The top of a drone motor's rotor joins the magnet ring, the shaft and the propeller. This one is for rotors that turn anticlockwise.

Heights are from the motor's mounting face.

- Steel ring: outside 27.9 mm, bore 25.8 mm, top edge at 12.4 mm, bonded on.
- 14 magnets, 4.4 mm wide, inside the ring with their tops at 11.5 mm. They must be spaced evenly.
- Shaft: 2.99 mm, ground h5, tightly held, its end at 15.9 mm; the last 1 mm tapers to 2.4 mm. A 6 mm shim on the upper bearing ends at 10.5 mm.
- Windings rise to 12.3 mm between radii 6.6 and 9.8 mm. The stator's core, bore 10 mm and outside 22 mm, rises to 11 mm.
- Propeller: seats at 17.5 mm, bore 5.05 mm with a 0.5 mm chamfer at the seat, hub 7.5 mm high, under an M5 right-hand lock nut 6.2 mm high.
- Loads at 25,000 rpm: 9.5 N upward, 0.11 N m of torque, 0.31 N m of bending.
- The motor's cooling air leaves here.
- 2,000 a year.

Everything here must run true at 25,000 rpm, so one piece turned from 7075-T6 bar carries ring, shaft and propeller; vents and teeth are milled.

- **Stud:** solid, 5 mm, with a 0.4 mm fillet at its root. Bending gives 0.31 N m / 12.3 mm³ = 25 MPa there. It ends at 32.5 mm, 1.3 mm past the nut. The thread starts at 23.5 mm, inside the hub, so the nut can clamp.
- **Shaft hole:** reamed to 2.98 mm H6, in a 9 mm hub that turns inside the core's 10 mm bore, 0.5 mm clear all round. Its flat floor at 15.9 mm sets the shaft's depth. With both tolerances the fit is 0 to 0.01 mm tight, so retaining compound must hold the shaft too.
- **Spigot:** 25.76 mm, a glue fit in the ring. Fourteen slots 4.5 mm wide leave teeth 1 mm tall that space the magnets.
- **Web:** its underside is at 14 mm, 1.7 mm above the windings. Six curved vents and six 3.5 mm holes let the air out.

The part in build123d (millimetres):

```python
"""Motor cap. The vented top of the bell: a hub for the shaft below, a solid M5 stud above, and teeth on the spigot that space the magnets."""

from build123d import *

POLES = 14
MAGNET_W = 4.4
MAGNET_TOP = 11.5
GLUE_GAP = 0.02
MAGNET_PLAY = 0.1  # between two teeth of the cap
BELL_D = 27.9
RING_BORE = 25.8
RING_TOP = 12.4
SPIGOT_D, SPIGOT_Z = RING_BORE - 2 * GLUE_GAP, 10.5  # bonded in the ring, which is too thin for a sure press fit
CAP_BAND, CAP_TOP, CAP_TOP_D = 14, 16.7, 20
CAP_BORE, CAP_FLOOR, CAP_HUB_D = 24, 14, 9  # the hub ends level with the spigot, on the upper shim
SEAT_D, SEAT_Z = 11, 17.5
STUD_D = 5
STUD_TOP = 32.5
STUD_ROOT_R = 0.4
VENTS, VENT_R, VENT_W, VENT_ANGLE = 6, 10.8, 2.2, 28
CAP_HOLE_R, CAP_HOLE_D = 7.8, 3.5
SHAFT_TOP = 15.9
SHAFT_SEAT_D, SHAFT_SEAT_TOP, SHAFT_DRILL = 2.98, 15.3, 2.8  # reamed H6, 0 to 0.01 tight, and held by retaining compound too
LEAD_IN = 0.3

stud, seat, drill = STUD_D / 2, SHAFT_SEAT_D / 2, SHAFT_DRILL / 2
with BuildPart() as cap:
    with BuildSketch(Plane.XZ) as section:
        Polygon((CAP_BORE / 2, SPIGOT_Z), (SPIGOT_D / 2 - LEAD_IN, SPIGOT_Z), (SPIGOT_D / 2, SPIGOT_Z + LEAD_IN), (SPIGOT_D / 2, RING_TOP), (BELL_D / 2, RING_TOP),
                (BELL_D / 2, CAP_BAND), (CAP_TOP_D / 2, CAP_TOP), (SEAT_D / 2, CAP_TOP), (SEAT_D / 2, SEAT_Z), (stud, SEAT_Z),
                (stud, STUD_TOP - 2 * LEAD_IN), (stud - 2 * LEAD_IN, STUD_TOP), (0, STUD_TOP),
                (0, SHAFT_TOP), (drill, SHAFT_TOP), (drill, SHAFT_SEAT_TOP), (seat, SHAFT_SEAT_TOP), (seat, SPIGOT_Z + LEAD_IN), (seat + LEAD_IN, SPIGOT_Z),
                (CAP_HUB_D / 2, SPIGOT_Z), (CAP_HUB_D / 2, CAP_FLOOR), (CAP_BORE / 2, CAP_FLOOR), align=None)
        fillet(section.vertices().sort_by_distance((stud, SEAT_Z))[0], STUD_ROOT_R)
    revolve(axis=Axis.Z)
    with BuildSketch(Plane.XY.offset(SPIGOT_Z)):
        with PolarLocations(CAP_BORE / 2, POLES):
            Rectangle(BELL_D - CAP_BORE, MAGNET_W + MAGNET_PLAY)
    extrude(amount=MAGNET_TOP - SPIGOT_Z, mode=Mode.SUBTRACT)
    with BuildSketch(Plane.XY.offset(CAP_FLOOR)):
        with BuildLine(mode=Mode.PRIVATE):
            vent = CenterArc((0, 0), VENT_R, -VENT_ANGLE / 2, VENT_ANGLE)
        with PolarLocations(0, VENTS):
            SlotArc(vent, VENT_W)
    extrude(amount=CAP_TOP - CAP_FLOOR, mode=Mode.SUBTRACT)
    with PolarLocations(CAP_HOLE_R, VENTS, 180 / VENTS):
        Hole(CAP_HOLE_D / 2)

result = cap.part
```
